- Needed: 400 a year, two end to end in each robot rail.
- The part gives a gear rack a true seat on a welded beam. Rack and pinion drive the robot's carriage.
- Datum: the middle of the part's underside, which is welded to the beam's flat top (about 50 mm wide).
- The rack's underside lies 16 mm up. The rack is 30 mm wide, from −21 to +9 mm across, and 24 mm high.
- One 3,000 mm rack spans both parts, so each has 1,500 mm of length.
- Rack screws: M8, at −3 mm across and 125 mm apart, reaching 15 mm below the rack. Dowels: 8 mm, 625 mm either side of the middle, 11 mm deep.
- Load: 9 kN along the rack at peak, with 3.5 kN pushing it toward + and, as its teeth are helical, 3.2 kN up or down.
- Room: nothing beyond −25 mm across, or above the rack's top.

A welded beam is never straight enough for a rack, so this part carries stock to be milled away once the welding is done. I saw 38.1 × 19.05 mm S235 flat bar to 1,480 mm, which leaves 20 mm between the two.

After welding and stress relief, the seat is milled down to 16 mm. The cut stops at +9 mm, so a shoulder 10 mm wide and 3 mm high is left standing. It lies on the side toward which the pinion pushes the rack, so it takes the 3.5 kN and also lines the rack up.

Twelve M8 threads go through the full 16 mm and take the screws' 15 mm. If one screw alone kept the rack from tipping over its back edge, it would take (3.2 × 30 + 3.5 × 12) / 12 = 11.5 kN, under half of what an M8 of class 12.9 is tightened to. Two reamed holes take the dowels. If those two pins alone held 9 kN, they would see 90 MPa in shear, and their holes 4,500 / (8 × 11) = 51 MPa.

The part in CadQuery (millimetres):

```python
"""Rack strip. The origin is the middle of the sawn bar, so the brief's datum, on the underside, lies at z = -9.525."""

import cadquery as cq

TAP_DRILL_POINT = 0.6
SPINE_AT = 102
RACK_STRIP = (38.1, 19.05)
RACK_STRIP_LENGTH = 1480
RACK_SEAT = 16  # above the underside
RACK = (-1500, 1500, 81, 111)
RACK_LINE = 99
RACK_DOWEL = (8, 28)
RACK_SCREW = 8

width, height = RACK_STRIP
seat = RACK_SEAT - height / 2
shoulder = RACK[3] - SPINE_AT
RACK_STRIP_FACE = cq.Plane(origin=(0, RACK_LINE - SPINE_AT, seat))

# The bar, with the rack seat milled along it
bar = (
    cq.Workplane("YZ")
    .polyline([
        (-width / 2, -height / 2),
        (width / 2, -height / 2),
        (width / 2, height / 2),
        (shoulder, height / 2),
        (shoulder, seat),
        (-width / 2, seat),
    ])
    .close()
    .extrude(RACK_STRIP_LENGTH / 2, both=True)
)

# Rack screws, tapped through
bar = (
    bar.copyWorkplane(cq.Workplane(RACK_STRIP_FACE))
    .rarray(125, 1, 12, 1)
    .hole(RACK_SCREW)
)

# Rack dowels, drilled deeper than they are reamed
r = RACK_DOWEL[0] / 2
core = r - 0.1
depth = RACK_DOWEL[1] / 2 - 3
pilot = depth + 0.1
dowel = (
    cq.Workplane("XZ")
    .polyline([
        (0, 0),
        (r, 0),
        (r, -depth),
        (core, -depth),
        (core, -pilot),
        (0, -pilot - TAP_DRILL_POINT * core),
    ])
    .close()
    .revolve(360, (0, 0), (0, 1))
    .val()
)
dowels = (
    cq.Workplane(RACK_STRIP_FACE)
    .rarray(1250, 1, 2, 1)
    .eachpoint(lambda loc: dowel.moved(loc))
)

result = bar.cut(dowels)
```
